This piece closes the idler end of a linear slide's body, which is 135 mm wide and 87 mm high; all positions are out from its centre line and up from its underside. It is held to the body by M8 screws at 61.5 / 79.5 mm and 58.5 / 9.5 mm and located by 6 mm dowels at 47.5 / 6.5 mm, and it carries a housing 106 mm wide, reaching 134 mm up, by M5 screws at 48.5 / 73 mm and 44 / 125 mm and 6 mm dowels at 25 / 129 mm. Two M5 belt-tension screws at 25 / 96 mm pull up to 1.4 kN each, a runaway carriage pushes the housing outward with about 18 kN at 98.5 mm up, no screw head may stand proud, and the slide's mounting face must stay free; we make 400 a year.

The crash sets the screws' load. Pushed at 98.5 mm up, the cap loads each upper M8 with about 18 × 89 / 70 / 2 = 11.4 kN, or 310 MPa, which a class 8.8 screw bears.

The cap is milled from 6061-T6 plate, 26 mm thick. That depth sinks every head below the outer face: the M8 by 8.5 mm, the housing's M5 by 16 mm and the tension screws by 6 mm. At the brief's 61.5 mm the upper M8 heads, 13 mm wide and centred 6 mm from the edge, would stand 0.5 mm proud of the sides through their open counterbores. These two screws therefore sit 0.75 mm further in, at 60.75 mm, and their heads lie 0.25 mm inside. The designers of the body and of the plate at its other end are asked to move their upper screws in by the same 0.75 mm. No cap should be made before the body's are moved: its 9 mm holes give an M8 screw only 0.5 mm to either side, so it does not fit a body tapped at 61.5 mm. They can't go further: at that end one head then passes the pulley box with only 0.25 mm to spare. A pocket of 96 by 50 mm, 20 mm deep, takes weight out of the lower half and leaves a 6 mm web.

The outline is 135 mm wide up to 90 mm, then narrows to the housing's 106 mm. Its lower edge stands 0.5 mm above the underside, so it never touches the machine frame. One body dowel has a round hole and the other a slot, so small errors in their spacing do not jam the cap.

CAD program (CadQuery, mm):

```python
"""End cap."""

import cadquery as cq

WIDTH = 135
END_T = 26
AXIS_Z = 96  # height of the belt-tension screws
CLEARANCE = {4: 4.5, 5: 5.5, 6: 6.6, 8: 9.0}
COUNTERBORE = {4: 8, 5: 10, 6: 11, 8: 15}
DOWEL_D = 6
DOWEL_DEPTH = 9
LEAD_IN = 0.5
FIT = 0.02  # slip fit, added to the width of the dowel slot
FOOT_X = 47.5
PORTS = [(s * x, z) for x, z in ((60.75, 79.5), (58.5, 9.5)) for s in (-1, 1)]  # M8 screws into the body; the upper heads lie 0.25 inside the cap's sides
END_DOWELS = [(s * FOOT_X, 6.5) for s in (-1, 1)]  # they set the cap to the body
END_DOWEL_SLOT = (DOWEL_D + 1, DOWEL_D + FIT)  # for the second dowel; the first has a round hole
MAIN_BELT_W = 30
MAIN_FACE = MAIN_BELT_W + 2
FLANGE_T = 1.2
SWAGE_T = 0.8
COLLAR = FLANGE_T + SWAGE_T
MAIN_PULLEY_L = MAIN_FACE + 2 * COLLAR
END_SINK = 8.5
END_LIFT = 0.5  # the cap stands clear of the mounting face
WINDOW_R = 8.5
END_POCKET_W, END_POCKET_H, END_POCKET_Z, END_POCKET_DEPTH = 96, 50, 34, 20  # lightening pocket
TAIL_W = 106
TAIL_TOP = 134
TAIL_R = 2
CAVITY_TOP = 124
TAIL_SCREWS = [(s * x, z) for x, z in ((48.5, 73), (44, 125)) for s in (-1, 1)]
TAIL_SINK = 16
TAIL_DOWELS = [(s * 25, (CAVITY_TOP + TAIL_TOP) / 2) for s in (-1, 1)]
END_CAP_SHOULDER, END_CAP_R = 90, 6
FORK_GAP = MAIN_PULLEY_L + 4
FORK_ARM = 10
FORK_X = (FORK_GAP + FORK_ARM) / 2
TENSION_SINK = 6


def bored(body, points):
    """Dowel holes in the inner face, with a chamfer at each mouth."""
    inner = cq.Workplane(cq.Plane(origin=(0, 0, 0), xDir=(-1, 0, 0), normal=(0, 0, -1)))
    return (
        body.copyWorkplane(inner)
        .pushPoints([(-x, y) for x, y in points])
        .cskHole(DOWEL_D, DOWEL_D + 2 * LEAD_IN, 90, depth=DOWEL_DEPTH)
    )


def counterbored(body, size, sink, points):
    """Screw holes through the plate, with their heads sunk in the outer face."""
    return (
        body.copyWorkplane(cq.Workplane("XY", origin=(0, 0, END_T)))
        .pushPoints(points)
        .cboreHole(CLEARANCE[size], COUNTERBORE[size], sink)
    )


def slab(width, top):
    """A plate from the foot up to the given height, with rounded upper corners."""
    return (
        cq.Workplane("XY", origin=(0, END_LIFT, 0))
        .box(width, top - END_LIFT, END_T, centered=(True, False, False))
        .edges("|Z and >Y")
        .fillet(TAIL_R)
    )


def end_plate_blank():
    """The plate with its pocket and the holes for the body's screws and dowels. The inner face lies at z = 0, and y is the height."""
    inner_corners = cq.selectors.BoxSelector(
        (-TAIL_W / 2 - 1, END_CAP_SHOULDER - 1, 0),
        (TAIL_W / 2 + 1, END_CAP_SHOULDER + 1, END_T),
    )
    plate = (
        slab(WIDTH, END_CAP_SHOULDER)
        .union(slab(TAIL_W, TAIL_TOP))
        .edges("|Z")
        .edges(inner_corners)
        .fillet(END_CAP_R)
    )
    plate = counterbored(plate, 8, END_SINK, PORTS)

    pocket = (
        cq.Workplane("XY")
        .center(0, END_POCKET_Z)
        .rect(END_POCKET_W, END_POCKET_H)
        .extrude(END_POCKET_DEPTH)
        .edges("|Z")
        .fillet(WINDOW_R)
    )
    plate = bored(plate.cut(pocket), END_DOWELS[:1])

    x, y = END_DOWELS[1]
    slot = cq.Workplane("XY").center(x, y).slot2D(*END_DOWEL_SLOT).extrude(DOWEL_DEPTH)
    mouth = cq.selectors.BoxSelector((x - 4, y - 4, -0.1), (x + 4, y + 4, 0.1))
    return plate.cut(slot).edges(mouth).chamfer(LEAD_IN)


TENSION_HOLES = [(s * FORK_X, AXIS_Z) for s in (-1, 1)]

part = end_plate_blank()
for sink, holes in ((TENSION_SINK, TENSION_HOLES), (TAIL_SINK, TAIL_SCREWS)):
    part = counterbored(part, 5, sink, holes)
part = bored(part, TAIL_DOWELS)

result = part
```
